A servo in the top of a UAV's wing moves the aileron through an exposed rod.
- The two ball centres are 266 mm apart at neutral.
- Each ball link has an M3 female thread, 12 mm deep, which starts 20 mm from its ball's centre. A 2.4 mm jam nut locks it.
- The length must be adjustable at assembly.
- The servo stalls at 2 N m on a 30 mm arm. At full throw the arm leans about 40 degrees and its lever on the rod shrinks to about 24.6 mm, so the rod sees up to 81 N, in tension and in compression.
- It works in the open, in dry air and sun, and must not bow.
- Two per aircraft, 50 a year.

Compression decides the thickness. Plain M3 steel rod has a core of about 2.4 mm and buckles over 266 mm at some 45 N, below the 81 N that the servo can push. A 6 mm shaft in 7075-T6 is about fourteen times as stiff and buckles at about 630 N over the same length, so bowing is no longer a concern.

The rod is turned from bar, 244 mm long, with each end reduced to 3 mm over 14 mm and threaded M3 for 12.5 mm. At neutral about 9 mm of thread sits in each link. The 5 mm between link and shoulder holds the jam nut and leaves about 1.1 mm of thread for shortening.

The shoulders have 0.5 mm chamfers and the tips 0.4 mm, to start the thread. Anodising protects it outdoors.

The part in build123d (millimetres):

```python
"""Pushrod. M3 at both ends; its middle is at the origin."""

import math
from build123d import *

PLY = 2
BOOM_X = 349
BOOM_D = 18
CHEEK = 0.5
SOCKET_HALF = BOOM_D / 2 + CHEEK
WING_X = BOOM_X + SOCKET_HALF + PLY
SWEEP = 21
HINGE_Y = 514
HINGE_GAP = 3
SPAR_H = 10
SPAR_FRONT = HINGE_GAP / 2
AILERON = (70, SPAR_H)
SURFACE_EDGE = 2
WING_SERVO = dict(length=40, thick=20, high=46, head=12, holes=[(y, z) for y in (-24, 24) for z in (-5, 5)], arm=30, tray=(63, 17), posts=[(x, y) for x in (-58, 12.5) for y in (-24, 24)])
WING_SERVO_AT = (101, 246, 20)
ARM_FACE = 7
STAND_OFF = 7
AILERON_HORN = dict(at=(101, 506), foot=(42, 38), blade=5, root=8, ball=(6, 54), screws=(-12, 16), rows=(20, 38))  # screws along the hinge, in rows behind it
LINK_LENGTH = 20
ROD_D = 6
ROD_END = 14


def tan(degrees):
    return math.tan(math.radians(degrees))


def wedge_slope(surface):
    chord, high = surface
    return math.degrees(math.atan2((high - SURFACE_EDGE) / 2, chord - SPAR_FRONT))


def face_of(surface, side=1):
    """The upper or lower face of a control surface, Z pointing out of it."""
    slope = wedge_slope(surface)
    return Rot(0, 90 - 90 * side, 0) * Pos(0, 0, surface[1] / 2 + SPAR_FRONT * tan(slope)) * Rot(-slope, 0, 0)


def wing_hinge(hand):
    return Pos(hand * WING_X, HINGE_Y, 0) * Rot(0, 0, -hand * SWEEP)


def seat_on(surface, x, y):
    """The point of a control surface's upper face that lies over (x, y)."""
    face = Plane(surface)
    return Vector(x, y, face.origin.Z - (face.z_dir.X * (x - face.origin.X) + face.z_dir.Y * (y - face.origin.Y)) / face.z_dir.Z)


AILERON_SEAT = seat_on(wing_hinge(1) * face_of(AILERON), WING_X + AILERON_HORN["at"][0], AILERON_HORN["at"][1])


def arm_ball(hand):
    x, y, z = WING_SERVO_AT
    return Vector(hand * (WING_X + x + ARM_FACE + STAND_OFF), y, z + WING_SERVO["arm"])


def horn_ball(hand):
    return Vector(arm_ball(hand).X, AILERON_SEAT.Y + AILERON_HORN["ball"][0], AILERON_SEAT.Z + AILERON_HORN["ball"][1])


PUSHROD_LENGTH = round((horn_ball(1) - arm_ball(1)).length) - 2 * (LINK_LENGTH - 9)

with BuildPart() as rod:
    Cylinder(ROD_D / 2, PUSHROD_LENGTH - 2 * ROD_END)
    chamfer(rod.edges().filter_by(GeomType.CIRCLE), 0.5)
    Cylinder(1.5, PUSHROD_LENGTH)
    chamfer([rod.edges().sort_by(Axis.Z)[k] for k in (0, -1)], 0.4)

result = rod.part
```
